- The skin and hinges of a pocket case for a small hand tool. It also lines the case.
- Datum: middle of the closed case's underside, z up.
- It holds three stiff boards, each 78 x 127 x 2 mm: two overlapping flaps at z = 0.5 to 2.5 and 3.7 to 5.7, and the face at z = 14.7 to 16.7.
- On the face board lies a soft pad, 72 x 112 x 1.5 mm. Between face and flaps lies an insert, 81 x 127 x 8 mm.
- The flaps open by 180°, one about each long side. Magnets in them must attract through the cover.
- The closed case goes into a compartment of 160 x 100 x 22 mm.
- Handled daily and wiped, never sterilised.
- Sewing is on flat-bed machines only.
- 50,000 a year.

Hinge, skin and lining can be one sheet if it is thin and takes repeated folding, so I use 0.5 mm leather. It is stretched over the boards while they lie flat, turned in at both ends and glued. The turned edges butt along the middle of the lining with a 0.2 mm gap, so there is no double layer there. The cut for this gap reaches only 0.1 mm beyond the 0.5 mm lining, because the inner flap's skin begins 0.2 mm above the outer flap's lining. A cut that reached 1.5 mm beyond would also slit that skin, 0.2 mm wide along all 79 mm of the flap.

Each wall is then 3 mm thick. Only leather runs round the long sides, with a 4 mm outside radius, so no board has to bend. Between the two magnets there are just two layers and a 0.2 mm gap.

At each end the sheet runs past the boards. A furrow 4 mm from the edge, 2.5 mm clear of the boards, takes a straight seam that a flat-bed machine can sew before folding. The edge beyond it stays as a roll. Closed, the cover measures 140 by 89 mm, and 18.7 mm over the pad.

The model, in CadQuery:

```python
"""Case cover."""

import cadquery as cq

DEPTH = 8  # thickness of the insert between face and flaps
CASE_W = 89
CASE_L = 140
FOLD_R = 4
LEATHER_T, CARD_T, PAD_T, BUTT = 0.5, 2, 1.5, 0.2
WALL = CARD_T + 2 * LEATHER_T  # the leather is turned over the boards and lines them
FLAP_Z = WALL + BUTT  # two flaps overlap underneath
CASE_T = FLAP_Z + DEPTH + 2 * WALL
SEAM_Y = CASE_L / 2 - 4
SEAM_T, FURROW_R = 1.4, 3  # beyond the boards the seams draw the leather together, and leave a rolled edge
BOARD = (78, 127, 2)
PAD = (72, 112, 14)
PILLOW = [(0, (80, 127, 3)), (1.1, PAD), (PAD_T, (64, 97, 25))]  # height and outline of the padded face


def wrap(inset, short):
    """A line round the wallet, that far under its outside and short of its ends: outer flap, side, face, side, inner flap."""
    x, end, top = CASE_W / 2 - inset, BOARD[0] / 2 + LEATHER_T - short, CASE_T - inset
    points = [(-end, inset), (x, inset), (x, top), (-x, top), (-x, FLAP_Z + inset), (end, FLAP_Z + inset)]
    return cq.Wire.makePolygon([cq.Vector(px, 0, pz) for px, pz in points]).fillet(FOLD_R - inset)


def across(path):
    return cq.Workplane("YZ", origin=path.startPoint())


def wallet(inset):
    """The wallet's folded wall as a solid, that far under its surface: rolled edges, seam furrows and padded face."""
    path = wrap(WALL / 2, inset)
    section = (
        cq.Sketch()
        .slot(CASE_L - WALL, WALL - 2 * inset)
        .rarray(2 * SEAM_Y, SEAM_T + 2 * FURROW_R, 2, 2)
        .circle(FURROW_R + inset, mode="s")
    )
    outlines = [
        cq.Sketch().rect(width, length).vertices().fillet(radius).moved(cq.Location((0, 0, height)))
        for height, (width, length, radius) in PILLOW
    ]
    pillow = cq.Workplane("XY", origin=(0, 0, CASE_T - inset)).placeSketch(*outlines).loft()
    return across(path).placeSketch(section).sweep(path, transition="transformed").union(pillow)


path = wrap(WALL - LEATHER_T / 2, 0)  # the middle of the lining
# The cut ends halfway to the other flap, so that its skin stays whole
butt = across(path).rect(BUTT, LEATHER_T + BUTT).sweep(path, transition="transformed", clean=False)

result = wallet(0).cut(wallet(LEATHER_T)).cut(butt)
```
